Below its mast, a shop robot's curved skirt has to meet a flat upright face plate. This part fills the edge between the two. Heights are from the floor, widths from the robot's centre.

- Face plate: its back lies 277 mm out. It is 236 mm wide and runs from 46 to 245 mm high.
- Skirt flank: at most 267 mm out at 170 mm high and 262 mm at the bottom. It is crowned to 4,000 mm radius and falls away a further 1.1 degrees to the front and the rear.
- Four M4 screws clamp plate, boot and skirt to the frame. They lie 109 mm ahead of and behind centre, at 81 and 211 mm.
- A sensor looks out through the plate 72 mm behind centre, 203 mm high, and needs 22 mm free.
- A lid is bonded on top.
- Trolleys knock against it.
- 150 a year.

One side is flat and the other curves two ways, so the depth changes all round, from about 12 to 18 mm. Milling that from plate would waste most of it, and 150 a year don't pay for a mould. Printing in nylon powder gives the curve at no extra cost, and nylon survives knocks.

Only the edge shows, so the part is an open ring with a 5 mm wall. The open middle also leaves the sensor its view.

The screws would crush a hollow edge, so each passes through a 14 mm boss of full depth that joins the wall. The clamping force then goes straight from the plate into the skirt.

The back is cut to the skirt's own curve with 0.1 mm of room. The lower corners have a 25 mm radius, so that a trolley slides off, and the upper ones 5 mm, to meet the lid. It is painted to match the mast.

The model, in FreeCAD:

```python
"""Boot."""

import math

import FreeCAD as App
import Part
from FreeCAD import Vector

CLEAR = {2: 2.4, 3: 3.4, 4: 4.5, 5: 5.5, 6: 6.6, 8: 9}  # ISO 273 clearance holes


def grid(dx, dy, x=0, y=0):
    """The corners of a dx by dy rectangle about x, y; two points if one size is 0."""
    return sorted({(x + i * dx / 2, y + j * dy / 2) for i in (-1, 1) for j in (-1, 1)})


SEAM = 1
SKIRT = ((20, 257, -295, 304, 64, 92), (90, 266, -304, 314, 60, 95), (170, 267, -306, 316, 58, 95), (260, 265, -303, 312, 56, 93))
FRONT_CROWN, REAR_CROWN, SIDE_CROWN = 1400, 1150, 4000


def row_at(rows, z):
    """A row's sizes at any height, on the smooth curve through all rows."""
    weights = [math.prod((z - b[0]) / (a[0] - b[0]) for b in rows if b is not a) for a in rows]
    return [sum(w * row[i] for w, row in zip(weights, rows)) for i in range(1, 6)]


SKIRT_TOP = 245
SKIRT_DRAFT = 1.1  # degrees: seen from above, each flank falls away from its middle to the front and the rear
BOND = 0.1
MAST_OUT = 277
MAST_HALF = 118
BOOT_Z, BOOT_TOP, BOOT_R = 46, SKIRT_TOP + SEAM / 2, 25
STRIP_Y = 109
BOOT_SCREW_PITCH = 130
BOOT_SCREWS = grid(2 * STRIP_Y, BOOT_SCREW_PITCH, 0, (BOOT_Z + BOOT_TOP) / 2)
DEPTH = 30


def on_circle(centre, radius, point):
    """The point of a circle that lies towards another point."""
    return centre + (point - centre).normalize() * radius


def arc(centre, radius, start, end):
    """The short arc about a centre."""
    return Part.Arc(start, on_circle(centre, radius, (start + end) * 0.5), end).toShape()


def crossing(c1, r1, c2, r2):
    """Where two circles cross, to the left of the way from c1 to c2."""
    way = c2 - c1
    d = way.Length
    along = (r1**2 - r2**2 + d**2) / (2 * d)
    across = math.sqrt(r1**2 - along**2)
    return c1 + way * (along / d) + Vector(-way.y, way.x, 0) * (across / d)


def plan(rows, z, inset=0):
    """The outline seen from above at height z: four crowned sides and four corner radii."""
    half, front, rear, front_r, rear_r = row_at(rows, z)
    # reach, crown, angle and the radius of the corner that follows, counterclockwise
    sides = (
        (half, SIDE_CROWN, SKIRT_DRAFT, rear_r - inset),
        (rear, REAR_CROWN, 90, rear_r - inset),
        (half, SIDE_CROWN, 180 - SKIRT_DRAFT, 0),
        (half, SIDE_CROWN, 180 + SKIRT_DRAFT, front_r - inset),
        (-front, FRONT_CROWN, 270, front_r - inset),
        (half, SIDE_CROWN, -SKIRT_DRAFT, 0),
    )
    circles = []
    for reach, crown, angle, _ in sides:
        a = math.radians(angle)
        circles.append((Vector((reach - crown) * math.cos(a), (reach - crown) * math.sin(a), z), crown - inset))

    corners = []
    for i, side in enumerate(sides):
        r = side[3]
        c1, r1 = circles[i]
        c2, r2 = circles[(i + 1) % len(circles)]
        centre = crossing(c1, r1 - r, c2, r2 - r)
        corners.append((centre, r, on_circle(c1, r1, centre), on_circle(c2, r2, centre)))

    edges = []
    for i, (centre, radius) in enumerate(circles):
        corner, r, start, end = corners[i]
        edges.append(arc(centre, radius, corners[i - 1][3], start))
        if r > 0:
            edges.append(arc(corner, r, start, end))
    return Part.Wire(edges)


def skin(rows, inset=0):
    z0, z1 = rows[0][0], rows[-1][0]
    sections = [plan(rows, z0 + (z1 - z0) * k / 5, inset) for k in range(6)]
    return Part.makeLoft(sections, True, False, False, 8)


def discs(d, points):
    return [Part.makeCylinder(d / 2, DEPTH, Vector(MAST_OUT - DEPTH, y, z), Vector(1, 0, 0)) for y, z in points]


def boot_block(side=0, rim=0, top_r=5):
    """Set in by so much at the sides, and at top and bottom; its lower corners are well rounded."""
    half = MAST_HALF - side
    middle = (BOOT_Z + BOOT_TOP) / 2
    block = Part.makeBox(DEPTH, 2 * half, BOOT_TOP - BOOT_Z - 2 * rim, Vector(MAST_OUT - DEPTH, -half, BOOT_Z + rim))

    def long_edges(shape, upper):
        return [
            e for e in shape.Edges
            if abs(e.CenterOfMass.x - (MAST_OUT - DEPTH / 2)) < 0.01
            and (abs(e.CenterOfMass.z - (BOOT_TOP - rim if upper else BOOT_Z + rim)) < 0.01)
            and (e.CenterOfMass.z > middle) == upper
            and abs(abs(e.CenterOfMass.y) - half) < 0.01
        ]

    block = block.makeFillet(BOOT_R - side, long_edges(block, False))
    return block.makeFillet(top_r, long_edges(block, True))


boot = boot_block().cut(boot_block(5, 5, 3))
boot = boot.multiFuse(discs(14, BOOT_SCREWS)).removeSplitter()
for hole in discs(CLEAR[4], BOOT_SCREWS):
    boot = boot.cut(hole)
boot = boot.cut(skin(SKIRT, -BOND))

result = boot.removeSplitter()
Part.show(result)
```
